Steady the back of a slim air cylinder on a riveting gun. Its front end is already bolted and takes the thrust, so this part only stops the tail from swinging when hoses tug at it.

It lies under the heads of two M4 screws, 9 mm apart, one above the other, against the flat foot of a clamp. From the midpoint between them, with "out" away from the gun:

- the cylinder's tube, 11 mm across, is 14.5 mm out and 21 mm up. It is lowered in from above after your part is fitted;
- a rail, 14 mm high and 5.2 mm thick, slides through at 12.9 mm out, level with the midpoint, and must stay clear;
- a cable socket with a 13 mm flange sits 11.6 mm in and 6.8 mm down.

The gun works indoors and is handled all day. 600 a year.

With no thrust to carry, a flat 2 mm plate of stainless 304 is enough. Laser cutting makes the outline and every opening in one go. It leaves edges and corners sharp, though, and hands are on this gun all day: so each plate is tumbled after cutting, until every edge and corner is broken by about 0.3 mm. The laser needs only the flat outline, so the model keeps its edges square.

Because the cylinder comes from above, its seat is an open U, 11.4 mm wide, with a round bottom concentric with the tube. The 0.2 mm on each side lets the bolted front end set the line, and the sides rise past the tube's middle so that it cannot swing out sideways. Upward the U holds nothing: once a hose has tugged the tail up by 2.5 mm, the tube's middle is level with the top of the inner side and it can slip out. So a 2.5 mm cable tie holds it down, through the window above the rail and over the tube, drawn snug once the front end is bolted. The window has 2.6 mm there, so a tie 1.1 mm thick still leaves the rail 1.5 mm. The tie's head sits beside the tube, clear of the rail, and its tail is cut flush, since a stub would scratch hands.

The rail passes through a closed eight-sided window. It leaves at least 1 mm round the rail, and keeps a strip of plate on the outer side that ties top and bottom together.

Two 4.5 mm holes take the M4 screws. The inner edge has a bite of 7 mm radius, centred on the cable socket, which clears its 13 mm flange by half a millimetre.

The part in build123d (millimetres):

```python
"""Rear bracket, drawn flat: x points in toward the gun, y points up.

The midpoint between the two screws is at x = -36.5, y = 0.
After laser cutting it is tumbled: all edges and corners broken by about 0.3, not drawn.
"""

from build123d import *

MOUNT_Y = -30
REAR_BOLT_Y = -36.5
REAR_BOLT_W = 4.5
PLUG_Y = -24.9
PLUG_W = -6.8
BRACKET_T = 2
CYL_Y = -51
CYL_W = 21
CYL_TUBE = 11

with BuildPart() as bracket:  # names in _Y are places along x, those in _W along y
    with BuildSketch():
        Polygon((-63, -4), (-62, -8), (-50, -13), (MOUNT_Y, -13), (MOUNT_Y, 13), (CYL_Y + 8, CYL_W - 4), (CYL_Y + 8, CYL_W + 2), (CYL_Y - 4, CYL_W + 4.5), (CYL_Y - 7.7, CYL_W + 4.5), align=None)
        with Locations((CYL_Y, CYL_W + 10)):  # the cylinder's cradle
            SlotCenterToCenter(20, CYL_TUBE + 0.4, rotation=90, mode=Mode.SUBTRACT)
        Polygon((-53, -7.8), (-49.5, -9.6), (-44, -9.6), (-40.5, -7.8), (-40.5, 7.8), (-44, 9.6), (-49.5, 9.6), (-53, 7.8), align=None, mode=Mode.SUBTRACT)  # the rail's window; the cylinder's cable tie passes above the rail
        with Locations(*[(REAR_BOLT_Y, s * REAR_BOLT_W) for s in (1, -1)]):
            Circle(2.25, mode=Mode.SUBTRACT)
        with Locations((PLUG_Y, PLUG_W)):  # clear of the socket's flange
            Circle(7, mode=Mode.SUBTRACT)
    extrude(amount=BRACKET_T)

result = bracket.part
```
